A spectrophotometer's cover must lift straight up while the sample rod's surround stays on the base; this part is that surround, filling the cover's front opening, and 1,200 are needed a year. In mm, with x from the rod, y inward and z up from the cover's rim, the opening is open below, 39.8 wide at the foot and 41.4 high, its sides closing by 1° each and its top corners R8.4, and the cover wall's inner face runs from y 0.9 at the rim to 1.7 at the top. The base offers two level bosses with 2.8 holes at x ±11, y 12, z 11, and a ledge from z 0 to 3 with its edge at y 1.4; the rod, 8 in diameter, crosses at z 29, 4° off square, and slides without bearing on the part, whose front is wiped with 70 % ethanol.

This small visible part needs a face, a lap and a fixing shelf, which one ABS injection moulding gives. The face is 3.5 mm thick, with the lap that backs it, and 39 mm wide at the foot, 0.4 mm clear of the opening on each side. Its sides lean 1° like the opening's, so the gap widens as soon as the cover lifts.

A 1.5 mm lap behind the wall reaches 3.6 mm past the opening's edge and covers that gap. At the foot the back is cut away to a 1 mm skin, which passes in front of the base's ledge and hides it.

A shelf about 1.8 mm thick rests on the two bosses. Its screw slots are open to the rear, so the mould forms them in its own opening direction, without slides. The shelf is 2 mm thick where it meets the face, 57 % of the 3.5 mm there. A shelf of 2.5 mm at the screws would have 2.66 mm at that root, 76 %, and above about 60 % it draws a sink mark into the visible front. The shelf is thinned over its whole length, since a groove at the root alone would need a slide.

The rod's hole is 10 mm, which leaves 1 mm all round. The 4° skew uses up at most 3.5 x tan 4° = 0.24 mm of that, so the rod does not rub.

The model, in build123d:

```python
"""Front insert. Heights count from the table: the cover's rim, the brief's z 0, is at RIM_Z."""

from build123d import *

WALL = 3
RIM_Z = 53
INSERT_W = 39
INSERT_H = 41
SHELF_Z, SHELF_SCREWS = 64, [(-11, 12), (11, 12)]
BENCH_Z = 52
BEAM = 55
CELL_Z = BENCH_Z + BEAM - 15  # cuvette holder: beam 15 above the floor
ROD_Z = -10
PULL_D = 8
Y = Vector(0, 1, 0)
Z = Vector(0, 0, 1)
CUT = Mode.SUBTRACT
DOWN = (Align.CENTER, Align.CENTER, Align.MAX)


def facing(way, x=0, y=0, z=0):
    """A place whose z points the given level way, and whose y points up."""
    return Plane((x, y, z), Z.cross(way), way).location


def block(x, y, z, mode=Mode.ADD):
    with Locations((min(x), min(y), min(z))):
        Box(*(abs(b - a) for a, b in (x, y, z)), align=Align.MIN, mode=mode)


def drill(d, depth, *places):
    with Locations(*places):
        Cylinder(d / 2, depth, align=DOWN, mode=CUT)


def doorway(play):
    """The outline of the front insert."""
    with BuildSketch() as outline:
        Trapezoid(INSERT_W + 2 * play, INSERT_H + play, 89, align=(Align.CENTER, Align.MIN))
        fillet(outline.vertices().group_by(Axis.Y)[-1], 8 + play)
    return outline.sketch


with BuildPart() as part:
    with BuildSketch(Plane(facing(-Y, z=RIM_Z))):
        add(doorway(0))
    extrude(amount=-WALL)
    with BuildSketch(Plane(facing(-Y, y=2, z=RIM_Z))):  # lap behind the cover
        add(doorway(4))
    extrude(amount=-1.5)
    block((-30, 30), (1, 5), (RIM_Z, RIM_Z + WALL + 0.3), CUT)
    with BuildSketch(Plane(facing(Y, y=WALL, z=SHELF_Z + 0.92))):  # shelf, thin enough at its root to leave no sink mark in front
        Rectangle(34, 2)
    extrude(amount=14, taper=0.5)
    for x, y in SHELF_SCREWS:
        with BuildSketch(Plane(facing(Y, x, y - 2.2, SHELF_Z))):
            Rectangle(3.8, 10)
        extrude(amount=10, taper=-1, mode=CUT)
    drill(PULL_D + 2, 5, facing(-Y, z=CELL_Z + ROD_Z))

result = part.part
```
